The base of a handling robot has an opening at the back where the leads from its control cabinet plug in. This part closes the opening and carries the sockets. Dimensions run from the opening's centre, x along and y up.

- Opening 438 x 94 mm, in a milled face of 474 x 130 mm.
- M6 threads in that face at x = ±75.7 and ±227, y = ±55.
- Four connectors outside, at x = -198, 68, 133 and 198. Each has a 43 x 92 mm flange and a 34 x 59 mm body that passes through. Its M4 screws stand ±16 and ±41.5 mm from its middle.
- A terminal block inside, at x = -120, held by M4 screws at y = ±34.
- The connectors' gaskets need a flat face.
- Heavy leads are plugged and pulled by hand.
- Dust and splashes stay out.
- 800 a year.

Four connectors and a terminal block need eighteen M4 screws, and nuts behind the panel would be awkward to hold. I therefore choose the sheet for its threads: 4.76 mm of DC01 steel gives M4 nearly seven turns, and it stays flat under the gaskets when someone pulls a lead.

The blank is 470 x 126 mm with 6 mm corners. It overlaps the opening by 16 mm all round, and the eight 6.6 mm holes for the M6 screws lie in the middle of that land. Each connector gets a 35 x 60 mm cutout with 3 mm corners, which leaves 0.5 mm a side round its body. The outer cutouts still end 3.5 mm inside the opening's edge, so the bodies clear the casting.

Everything is a flat outline, so one laser program cuts it. Only tapping and paint follow, and no bend disturbs the sealing face.

The laser cuts the eighteen M4 holes at 3.3 mm. At 4 mm, the thread's outside diameter, they would leave the tap nothing to cut.

Steel laid dry on the milled face isn't tight between screws up to 151 mm apart, and splashes would get in. I therefore have the panel fitted on a bead of neutral-curing silicone, which doesn't attack the bare iron. It runs round the land inside the screws, where 4.7 mm is left between their holes and the opening. Whoever takes the panel off cleans the land and lays a new bead. All eighteen M4 threads run right through the sheet, the connectors' as well as the terminal block's, so their screws are set in threadlocker, which seals them.

The part in build123d (millimetres):

```python
"""Rear panel. Its M4 holes are cut at 3.3 mm, to be tapped. It is fitted on a bead of silicone, inside the M6 screws."""

import math
from typing import NamedTuple
from build123d import *

class Reducer(NamedTuple):
    """A bought cycloidal reducer. Heights count from the face that its case is bolted to."""
    label: str
    name: str
    ratio: float
    pilot: tuple        # diameter, depth
    flange: tuple       # diameter, height
    body: tuple         # diameter, height
    carrier: tuple      # diameter, from, to
    rim: tuple          # diameter, from, to
    case_bolts: tuple   # circle, thread, count, length
    out_bolts: tuple    # circle, thread, count, length
    shaft: tuple        # diameter, bore, shoulder, end of the input
    key: tuple          # width, length
    grams: tuple        # case, output, input
    dowels: tuple       # diameter, angle on the case's bolt circle, and circle, count and angle on the output
    mark: float = None  # the angle of the case's zero groove
    outlet: tuple = ()  # the angle and height of its grease outlet


class Socket(NamedTuple):
    """A bought heavy-duty connector: a bulkhead housing with gasket, locking levers, insert and sealed back shell."""
    size: tuple         # width, length, height
    cutout: tuple
    screws: tuple       # thread, and half their spacing across and along
    pins: list          # diameter, places
    keys: list          # places for coding pins and bushes


class Holes(NamedTuple):
    """Like holes in one face. The plane's normal points out of the metal."""
    plane: Plane
    spots: list
    d: float
    depth: float
    kind: str = "drill"     # drill, point (it ends in the drill's cone), flat (flat bottom), ream, tap (blind) or nut (tapped through)
    through: float = 0      # how far a port's tap drill goes on
    fine: float = 0         # the pitch of a fine thread

    @property
    def pitch(self):
        return self.fine or PITCH[self.d]

    @property
    def core(self):
        return self.d - self.fine if self.fine else TAP_DRILL[self.d]


class Bore(NamedTuple):
    """A stepped bore: (diameter, from, to) below the plane, each step with a lead-in."""
    plane: Plane
    steps: list


def polar(radius, angle):
    return radius * math.cos(math.radians(angle)), radius * math.sin(math.radians(angle))


def ring(circle, count, start=0.0):
    return [polar(circle / 2, start + 360 * k / count) for k in range(count)]


def corners(x, y, about=(0, 0)):
    return [(about[0] + i * x, about[1] + j * y) for i, j in ((1, 1), (-1, 1), (-1, -1), (1, -1))]


def facing(way, origin):
    """A plane whose normal is the named axis."""
    normal = [{"+": 1, "-": -1}[way[0]] * (axis == way[1]) for axis in "XYZ"]
    return Plane(origin, x_dir=(0, 1, 0) if way[1] == "X" else (1, 0, 0), z_dir=normal)


DRAFT = 1.5
SPIGOT = 5
SPOT_FACE = 2
PANEL = 4.76
PITCH = {3: 0.5, 4: 0.7, 5: 0.8, 6: 1.0, 8: 1.25, 10: 1.5, 12: 1.75, 16: 2.0, 20: 2.5}
TAP_DRILL = {3: 2.5, 4: 3.3, 5: 4.2, 6: 5.0, 8: 6.8, 10: 8.5, 12: 10.2, 16: 14.0}
CLEARANCE = {3: 3.4, 4: 4.5, 5: 5.5, 6: 6.6, 8: 9, 10: 11, 12: 13.5, 16: 17.5, 20: 24}
DOWELS = {8: ("Diamond pin", 20), 6: ("Small diamond pin", 12)}     # what clocks a piece on its spigot, by diameter: piece, length
MARK = (4, 6, "point")
MAIN_REDUCER = Reducer("Main reducer", "hollow cycloidal reducer 35:1, 1960 N m, 4900 N m at start and stop, tilting moment 8820 N m", 35, (280, 30), (340, 28), (280, 62), (236, -14, 73), (),
                       (312, 12, 16, 45), (168, 16, 8, 50), (90, 78, -36, -74), (10, 20), (22000, 31000, 1500), (8, 270, (168, 1, 22.5)), 90, (90, 36))
CLAMP_SPAN = 74
BASE_HEIGHT = 150
BASE_WALL = 14
BASE_SOLE = 3
FOOT_HEIGHT = 28
BASE_SIDE = [(-226, 182, 14), (-146, 200, 18), (-140, 255, 18), (122, 255, 18), (140, 198, 18), (238, 198, 18), (250, 255, 18), (368, 255, 18)]
FLOOR_BOLTS = corners(190, 240)
EYEBOLTS, EYEBOLT_PAD = [(x, y) for x in (-110, 282) for y in (-220, 220)], (44, 5)     # the robot is lifted by four M16 eyebolts, 500 kg each at 45 degrees; a pad's width and height
SIDE_SCREW = (98, 36)                                   # low on the base's left side: along, height
BASE_BOSS = (356, 157)
BASE_HUB = (324, 98)
WELL_GUTTER, WELL_DRAIN = 2, (8, 139, 202.5)            # the well's gutter, below the J1 seat; its drain, in front and away from the cables: diameter, radius, angle
REAR_FACE, BATTERY_FACE, AIR_FACE = facing("+X", (370, 0, 75)), facing("-Y", (-6, -257, 75)), facing("+Y", (0, 257, 75))
REAR_PANEL, BATTERY_PANEL, AIR_PANEL = (470, 126), (108, 102), (150, 102)
PANEL_EDGE = 16
SIGNAL_PORT = -198
POWER_PORTS = [68, 133, 198]
POWER_SOCKET = Socket((43, 92, 30), (35, 60), (4, 16, 41.5), [(5, [(x, -19) for x in (-10, 0, 10)]), (4, [(x, -3) for x in (-10, 0, 10)]), (2.5, corners(6, 4, (0, 13))), (4, [(0, 26)])], corners(13.5, 28.5))       # size 10 B
DISTRIBUTOR_AT = -120
DISTRIBUTOR_EARS = (34, 4)
BASE_CLAMP = Plane((200, 0, 73), x_dir=(0, 1, 0), z_dir=(0, 0, -1))
EARTH_SEAT = facing("-Z", (122, 57, BASE_HUB[1]))
SWING_SEAT = facing("-Z", (0, 0, 201))
BASE_SEAT = facing("+Z", (0, 0, SWING_SEAT.origin.Z - MAIN_REDUCER.carrier[2] + SPIGOT))
BASE_LEFT = Plane((0, -BASE_SIDE[2][1], BASE_SOLE), x_dir=(1, 0, 0), z_dir=Vector(0, -1, 0).rotate(Axis.X, -DRAFT))
CLAMP_SCREWS = [(-CLAMP_SPAN / 2, 0), (CLAMP_SPAN / 2, 0)]
REAR_PANEL_THREADS = [spot for x in (SIGNAL_PORT, *POWER_PORTS) for spot in corners(*POWER_SOCKET.screws[1:], (x, 0))]
DISTRIBUTOR_THREADS = [(DISTRIBUTOR_AT, side * DISTRIBUTOR_EARS[0]) for side in (-1, 1)]


def bolt_circle(bolts, half_step=True):
    return ring(bolts[0], bolts[2], 180 / bolts[2] * half_step)


def output_dowels(face, reducer, mirror=False):
    """The holes that clock a link on a reducer's output. In a face that looks at the output's they are mirrored."""
    d, _, places = reducer.dowels
    return Holes(face, [(x, -y if mirror else y) for x, y in ring(*places)], d, DOWELS[d][1] / 2 + 1, "ream")


def panel_screws(size, count=2):
    return [((k / (count - 1) - 0.5) * (size[0] - PANEL_EDGE), side * (size[1] - PANEL_EDGE) / 2) for k in range(count) for side in (-1, 1)]


BASE_CUTS = dict(
    seat=Bore(BASE_SEAT, [(MAIN_REDUCER.carrier[0], 0, SPIGOT)]),
    bolts=Holes(facing("-Z", (0, 0, BASE_HUB[1] + SPOT_FACE)), bolt_circle(MAIN_REDUCER.out_bolts, False), CLEARANCE[16], 30),
    bolt_seats=Holes(facing("-Z", (0, 0, BASE_HUB[1])), bolt_circle(MAIN_REDUCER.out_bolts, False), 30, SPOT_FACE, "flat"),
    floor=Holes(facing("-Z", (0, 0, 0)), FLOOR_BOLTS, CLEARANCE[20], FOOT_HEIGHT),
    floor_seats=Holes(Plane((0, 0, FOOT_HEIGHT)), FLOOR_BOLTS, 38, 4, "flat"),
    rear=Holes(REAR_FACE, panel_screws(REAR_PANEL, 4), 6, 10.5, "tap"),
    battery=Holes(BATTERY_FACE, panel_screws(BATTERY_PANEL), 6, 10.5, "tap"),
    air=Holes(AIR_FACE, panel_screws(AIR_PANEL), 6, 10.5, "tap"),
    eyebolt_seats=Holes(Plane((0, 0, BASE_HEIGHT + EYEBOLT_PAD[1])), EYEBOLTS, 38, SPOT_FACE, "flat"),
    eyebolts=Holes(Plane((0, 0, BASE_HEIGHT + EYEBOLT_PAD[1] - SPOT_FACE)), EYEBOLTS, 16, 30, "tap"),
    dowel=output_dowels(BASE_SEAT.offset(-SPIGOT), MAIN_REDUCER, mirror=True),
    mark=Holes(Plane((0, 0, BASE_BOSS[1])), [polar(MAIN_REDUCER.flange[0] / 2, -MAIN_REDUCER.mark)], *MARK),
    drain=Holes(BASE_SEAT.offset(-WELL_GUTTER), [polar(*WELL_DRAIN[1:])], WELL_DRAIN[0], BASE_SEAT.origin.Z - BASE_HUB[1]),
    earth=Holes(EARTH_SEAT, [(0, 0)], 6, 13, "tap"),
    side=Holes(BASE_LEFT, [SIDE_SCREW], 6, BASE_WALL, "nut"),
    clamp=Holes(BASE_CLAMP, CLAMP_SCREWS, 6, 12, "tap"))


def outline(points, radius=0.0):
    """A polygon with round corners; a third number in a point is that corner's own radius."""
    flat = [tuple(p[:2]) for p in points]
    if sum(a[0] * b[1] - a[1] * b[0] for a, b in zip(flat, flat[1:] + flat[:1])) < 0:
        flat.reverse()
    with BuildSketch() as sketch:
        Polygon(*flat, align=None)
        for p in points:
            if corner := p[2] if len(p) > 2 else radius:
                fillet(sketch.vertices().sort_by_distance((p[0], p[1], 0))[0], corner)
    return sketch.sketch


def plate(width, height, radius=0.0, about=(0, 0)):
    return outline(corners(width / 2, height / 2, about), radius)


def discs(d, spots=((0, 0),)):
    with BuildSketch() as sketch:
        with Locations(*spots):
            Circle(d / 2)
    return sketch.sketch


def prism(sketch, z0, z1, plane=Plane.XY, mode=Mode.ADD):
    extrude(plane.offset(z0) * sketch, z1 - z0, dir=plane.z_dir, mode=mode)


def blank(shape, thickness, *holes):
    with BuildPart() as part:
        prism(shape, 0, thickness)
        for hole in holes:
            prism(hole, 0, thickness, mode=Mode.SUBTRACT)
    return part.part


result = blank(plate(*REAR_PANEL, 6), PANEL, discs(CLEARANCE[6], BASE_CUTS['rear'].spots), discs(TAP_DRILL[POWER_SOCKET.screws[0]], REAR_PANEL_THREADS + DISTRIBUTOR_THREADS), *[plate(*POWER_SOCKET.cutout, 3, (x, 0)) for x in (SIGNAL_PORT, *POWER_PORTS)])
```
